- Function: a push-pull link in a helicopter's rotor head. It sets the pitch of the small stabilising paddles.
- It joins two bought ball ends. Their ball centres are 94.8 mm apart with the controls level.
- Each ball end reaches 15 mm from its ball's centre to its mouth. It has a right-hand M3 thread, 8 mm deep.
- Load: about 7 N, push and pull, reversing 25 times a second.
- It turns with the head, beside other links, so keep it within 6 mm diameter.
- Sun, rain and spray mist; no upkeep between seasons.
- 200 a year.

Two M3 ball ends and a small axial load ask for nothing more than a plain rod. I cut it from drawn 304, 3 mm thick, and thread both ends. Stainless needs no coating, which would only spoil the threads.

The length follows from the balls. Each end should be screwed on by about 6.5 mm, more than twice the thread's diameter, with some depth left for adjustment. That makes 94.8 - 2 × (15 - 6.5) = 77.8 mm, so 78.

In compression the rod would buckle at π² × 193,000 × 3.98 / 95² = 840 N, far above 7 N, so a thicker middle would add only weight. Both threads are right-handed. The length is therefore set before the balls are fitted, half a turn of one end at a time, or 0.25 mm.

The model, in build123d:

```python
"""Flybar rod."""

from functools import cache
from build123d import *

X, Y, Z = Vector(1, 0, 0), Vector(0, 1, 0), Vector(0, 0, 1)
SIDES = (-1, 1)  # right, left
LEAD_IN = 0.5
FLANGES = {"MF74": (8.2, 0.6), "F688": (18, 1.1)}
FRAME_IN, FRAME_T = 40, 2  # half the gap between the side frames
FRAME_OUT = FRAME_IN + FRAME_T
CYLINDER_Z = 345
SERVO_FLANGE = 2.5
WHEEL_FACE = 18
WHEEL_R = 15
FRONT_SERVO, REAR_SERVO, THROTTLE_SERVO = (45, 520), (-114, 512), (240, 452)
ELEVATOR_X = -59
CARB_LEVER_Y = -15.5
BALL_STAND = 6
END_LENGTH = 15
END_THREAD = 6.5
LEVER_T = 5.8
SHORT_LINK = 24
LEVER_SHIM, LEVER_FLOAT = 0.4, 0.1  # the screw draws up on its shoulder, and leaves the bearings free
LEVER_GAP = LEVER_SHIM + LEVER_FLOAT + FLANGES["MF74"][1]  # between a lever on ball bearings and the face that carries it
AZIMUTH, BLADE_PITCH = 60, 5
SWASH_Z = 578
SWASH_FRONT = (30, 56)
INNER_BALL_R = 33
INNER_BALL_RISE = 13
SWASH_PIVOT_Z = SWASH_Z + INNER_BALL_RISE
WASHOUT_Z = SWASH_PIVOT_Z + SHORT_LINK
WASHOUT_HALF = 13
WASHOUT_ROD_X = -22
BLADE_Z = 667
NECK_HALF = 9
MIXER_Y = 27
MIXER_BALL_X = (-12, 20)
FLYBAR_Z = 709
SEESAW_END = 19
SEESAW_BALL_Y = 40
FLYBAR_BALL_X = -26
BOOM_Z = 413
TAIL_X = -1255
CASE_HALF = 21
SLIDER_Y = 35
CRANK_ARM = 25
CRANK_IN = CASE_HALF + LEVER_GAP
TAIL_SERVO = (-1162, 365)
TAIL_SERVO_Y = SLIDER_Y - CRANK_ARM - BALL_STAND - WHEEL_FACE


def facing(at, z, x=None):
    """A place whose z axis points along z."""
    return Plane(at, x_dir=x, z_dir=z).location


def outline(points, r=0):
    """A polygon whose corners are rounded by r, or by their own third number."""
    with BuildSketch() as sketch:
        corners = [p[:2] for p in points]
        clockwise = sum(a[0] * b[1] - a[1] * b[0] for a, b in zip(corners, corners[1:] + corners[:1])) < 0
        Polygon(*(corners[::-1] if clockwise else corners), align=None)
        for p in points:
            if radius := p[2] if len(p) > 2 else r:
                fillet(sketch.vertices().sort_by_distance((p[0], p[1], 0))[0], radius)
    return sketch.sketch


def stepped(steps, end, lead=LEAD_IN, bore=False):
    """The (d, z) profile of steps (d, from z) up to end, each standing edge chamfered; outside, or as a bore."""
    out, points = (1 if bore else -1), []
    for k, (d, z) in enumerate(steps):
        top = steps[k + 1][1] if k + 1 < len(steps) else end
        proud = [not 0 <= j < len(steps) or out * (steps[j][0] - d) > 2 * lead + 0.3 for j in (k - 1, k + 1)]
        points += [(d + 2 * out * lead, z), (d, z + lead)] if proud[0] and d and lead else [(d, z)]
        points += [(d, top - lead), (d + 2 * out * lead, top)] if proud[1] and d and lead else [(d, top)]
    return points


def turned(outside, inside=None, place=Location(), mode=Mode.ADD):
    """Revolves (d, z) profiles about the z axis of place."""
    inside = inside or [(0, outside[0][1]), (0, outside[-1][1])]
    points = list(dict.fromkeys((d / 2, z) for d, z in outside + inside[::-1]))
    revolve(place * (Plane.XZ * outline(points)), Axis.Z.located(place), mode=mode)


ELEVATOR_FACE = FRAME_IN - SERVO_FLANGE + WHEEL_FACE


@cache
def make_rod(length):
    with BuildPart() as part:
        turned(stepped([(3, 0)], length, 0.3))
    return part.part


def on_frames(points, y=FRAME_OUT, sides=SIDES):
    return [facing((x, s * y, z), Y * s, X) for s in sides for x, z in points]


def both(place):
    """A place and its twin, half a turn round its parent's z."""
    return [place, Rot(0, 0, 180) * place]


def within(parents, *places):
    return [parent * place for parent in parents for place in places]


def up(z):
    return Pos(0, 0, z)


HERE = Location()
ROTOR = Rot(0, 0, AZIMUTH)
HALVES = [ROTOR * half for half in both(HERE)]
SPANS = within(HALVES, up(BLADE_Z))
GRIPS = within(SPANS, Rot(BLADE_PITCH, 0, 0))
MIXERS = within(GRIPS, facing((0, MIXER_Y + LEVER_GAP, 0), Y, X))
WASHOUTS, FLYBAR = within(HALVES, up(WASHOUT_Z)), within(HALVES, up(FLYBAR_Z))
FLYBAR_ARMS = within(FLYBAR, facing((0, SEESAW_END, 0), Y, X))
BELLCRANK = Pos(TAIL_X + CRANK_ARM, SLIDER_Y, BOOM_Z)
SERVO_NAMES = ["right servo", "left servo", "rear servo", "throttle servo", "tail servo"]
SERVOS = [*on_frames([FRONT_SERVO], FRAME_IN - SERVO_FLANGE), facing((REAR_SERVO[0], SERVO_FLANGE - FRAME_IN, REAR_SERVO[1]), -Y, -X),
          facing((THROTTLE_SERVO[0], -FRAME_OUT - SERVO_FLANGE, THROTTLE_SERVO[1]), Y, X), facing((TAIL_SERVO[0], TAIL_SERVO_Y, TAIL_SERVO[1]), Y, X)]
ELEVATOR = facing((ELEVATOR_X, 0, REAR_SERVO[1]), Y, X)
THROTTLE = Pos(THROTTLE_SERVO[0], 0, CYLINDER_Z)


def ball(parent, at, along):
    """A link's ball stands off the face at at; its z is the screw's axis."""
    return parent * facing(Vector(at) + along * BALL_STAND, along)


def wheel_ball(k, x, y):
    return SERVO_NAMES[k], ball(SERVOS[k], (x * WHEEL_R, y * WHEEL_R, WHEEL_FACE), Z)


def inner_ball(half, along):
    return "upper swash", ball(half, along * (INNER_BALL_R - BALL_STAND) + Z * (SWASH_Z + INNER_BALL_RISE), along)


def mixer_ball(k, end):
    return f"mixer {k + 1}", ball(MIXERS[k], (MIXER_BALL_X[end], 0, LEVER_T), Z)


LINKS = [
    *[(f"swash link {k + 1}", "Swash rod", wheel_ball(k, -1, 0), ("lower swash", ball(HERE, (SWASH_FRONT[0], s * (SWASH_FRONT[1] - BALL_STAND), SWASH_Z), Y * s))) for k, s in enumerate(SIDES)],
    *[(f"elevator rod {k + 1}", "Elevator rod", wheel_ball(2, 0, s), ("elevator", ball(ELEVATOR, (0, s * WHEEL_R, -ELEVATOR_FACE), -Z))) for k, s in enumerate(SIDES)],
    ("throttle rod", "Throttle rod", wheel_ball(3, 1, 0), ("throttle", ball(THROTTLE, (WHEEL_R, CARB_LEVER_Y, 0), -Y))),
    ("tail rod", "Tail rod", wheel_ball(4, 0, -1), ("bellcrank", ball(BELLCRANK, (0, -CRANK_ARM, -CRANK_IN - LEVER_T), -Z))),
    *[(f"pitch rod {k + 1}", "Pitch rod", inner_ball(HALVES[k], Y), mixer_ball(k, 0)) for k in (0, 1)],
    *[(f"seesaw rod {k + 1}", "Seesaw rod", ("seesaw", ball(FLYBAR[k], (NECK_HALF + LEVER_GAP + LEVER_T, SEESAW_BALL_Y, 0), X)), mixer_ball(k, 1)) for k in (0, 1)],
    *[(f"flybar rod {k + 1}", "Flybar rod", (f"washout arm {k + 1}", ball(WASHOUTS[k], (WASHOUT_ROD_X, WASHOUT_HALF + LEVER_GAP + LEVER_T, 0), Y)),
       ("flybar", ball(FLYBAR_ARMS[k], (FLYBAR_BALL_X, 0, 1), -Z))) for k in (0, 1)]]
ROD_LENGTH = {rod: round((b.position - a.position).length - 2 * (END_LENGTH - END_THREAD)) for _, rod, (_, a), (_, b) in LINKS}

result = make_rod(ROD_LENGTH['Flybar rod'])
```
